- Closes the underside of a spraying drone's tail, keeping splashes off a camera's back and two drain holes in the frame's floor, at x = ±108, y = 236.
- Datum: the aircraft's centre; x to the side, y toward the tail, heights above the ground.
- Frame floor: flat underside at height 347, ending at y = 254.8. M3 threads at x = ±86, y = 243.
- Tail cover: its skirt hangs to height 339. Inside, it runs from x = ±163.6 at y = 238.5 to x = ±151.5 at y = 269.8, and leans in 0.2 mm by height 347. Ahead of that it is cut away for the arms.
- Hose fittings under the frame reach back to y = 210.
- Camera: 60 mm wide, on the centre line, from y = 234 to 266 and down to height 329; from y = 257 back it hangs lower still.
- Water from the drains must get out.
- Sun, chemical mist, daily hosing; no load but knocks.
- 10,000 a year.

Nothing loads this piece but water, sun and the odd knock, so it is a plain tray in ASA, which keeps its strength outdoors. It is moulded with 2.2 mm walls that lean for release.

Its outline follows the inside of the tail cover's skirt with about 1 mm to spare, runs on in the same line where the skirt is cut away, and starts at y = 214, clear of the hose fittings. The floor's inside lies at height 327.2, 1.8 mm under the camera's body. A notch at least 61 mm wide through the rear wall and floor lets the lens and the lower part of the camera out.

Two wells sink the screw heads deep into the tray, so that short M3 screws reach the frame. Pads on top of the wells touch the frame at height 347, while the rim stops at 346.5. That 0.5 mm gap lets air in, and water leaves through the notch in the floor.

The part in build123d (millimetres):

```python
"""Tail pan."""

import math
from functools import cache
from build123d import *

ADD = Mode.ADD
CUT = Mode.SUBTRACT
UP = (0, 0, 1)
DOWN = (0, 0, -1)
SIDES, STANDING = (1, -1), (Align.CENTER, Align.CENTER, Align.MIN)
FRAME_LOW = 347
REACH = {True: 283, False: 256}  # of the front and the rear frame
COVER_WALL = 2.2
PAN_PLAN = {True: [(171.5, 214), (157, 252), (74, 295.8)], False: [(171.5, 214), (150.5, 268.8)]}
PAN_LOW, PAN_TOP, PAN_SCREW = 325, 346.5, (86, 243)


def slope(angle):
    return math.tan(math.radians(angle))


def seat(point, way=UP):
    return Location(Plane(point, z_dir=way))


def both(half):
    return half + [(-x, y) for x, y in reversed(half)]


def inset(points, by):
    """An anticlockwise outline with its sides moved inward, all alike or each by its own amount."""
    by, moved = by if isinstance(by, list) else [by] * len(points), []
    for k, point in enumerate(points):
        p = Vector(point)
        a, b = (p - Vector(points[k - 1])).normalized(), (Vector(points[(k + 1) % len(points)]) - p).normalized()
        moved.append(tuple(p + (b * by[k - 1] - a * by[k]) / a.cross(b).Z)[:2])
    return moved


def outline(points, radii=0, by=0):
    """A sketch of an anticlockwise outline with round corners, moved inward by so much."""
    radii, corners = radii if isinstance(radii, list) else [radii] * len(points), [Vector(p) for p in (inset(points, by) if by else points)]
    edges, ends = [], []
    for k, (p, radius) in enumerate(zip(corners, radii)):
        a, b = (corners[k - 1] - p).normalized(), (corners[(k + 1) % len(corners)] - p).normalized()
        radius = radius and max(radius - by if b.cross(a).Z > 0 else radius + by, min(radius, 0.8))
        run = radius / slope(a.get_angle(b) / 2)
        ends.append((p + a * run, p + b * run))
        if radius:
            edges.append(Edge.make_tangent_arc(p + a * run, -a, p + b * run))
        edges.append(k)
    sides = [Edge.make_line(ends[e][1], ends[(e + 1) % len(ends)][0]) if isinstance(e, int) else e for e in edges]
    return Face(Wire(sides))


def prism(points, z0, z1, radii=0, on=Plane.XY, mode=ADD):
    extrude(on.offset(z0) * outline(points, radii), z1 - z0, dir=on.z_dir, mode=mode)


def drafted(points, levels, radii=0, on=Plane.XY, mode=ADD):
    """A wall through levels (height, inset)."""
    loft([on.offset(z) * outline(points, radii, by) for z, by in levels], ruled=True, mode=mode)


def boss(at, d, length, way=UP, draft=0, mode=ADD):
    with Locations(seat(at, way)):
        if draft:
            Cone(d / 2, d / 2 - length * slope(draft), length, align=STANDING, mode=mode)
        else:
            Cylinder(d / 2, length, align=STANDING, mode=mode)


def bore(at, d, depth, way=DOWN, draft=0):
    boss(at, d, depth, way, draft, CUT)


CAMERA_NOTCH = [(-30.5, PAN_LOW - 1), (30.5, PAN_LOW - 1), (31.5, 348), (-31.5, 348)]


@cache
def pan_form(front, wall):
    with BuildPart() as part:
        drafted(both(PAN_PLAN[front]), [(PAN_LOW + wall, 5 + wall / 2), (331 + wall / 3, 0.5 + wall), (PAN_TOP + bool(wall), wall)], 10)
        for s in SIDES:
            boss((s * PAN_SCREW[0], PAN_SCREW[1], PAN_LOW - 1), 8 + 2 * wall, FRAME_LOW - COVER_WALL + wall - PAN_LOW + 1, UP, 1.5, CUT)
    return part.part


front = False

with BuildPart() as part:
    add(pan_form(front, 0))
    add(pan_form(front, COVER_WALL), mode=CUT)
    prism(CAMERA_NOTCH, -REACH[front] - 20, -REACH[front], on=Plane.XZ, mode=CUT)
    for s in SIDES:
        boss((s * PAN_SCREW[0], PAN_SCREW[1], FRAME_LOW), 9, 1, DOWN)
        bore((s * PAN_SCREW[0], PAN_SCREW[1], FRAME_LOW), 3.4, 3)

result = part.part
```
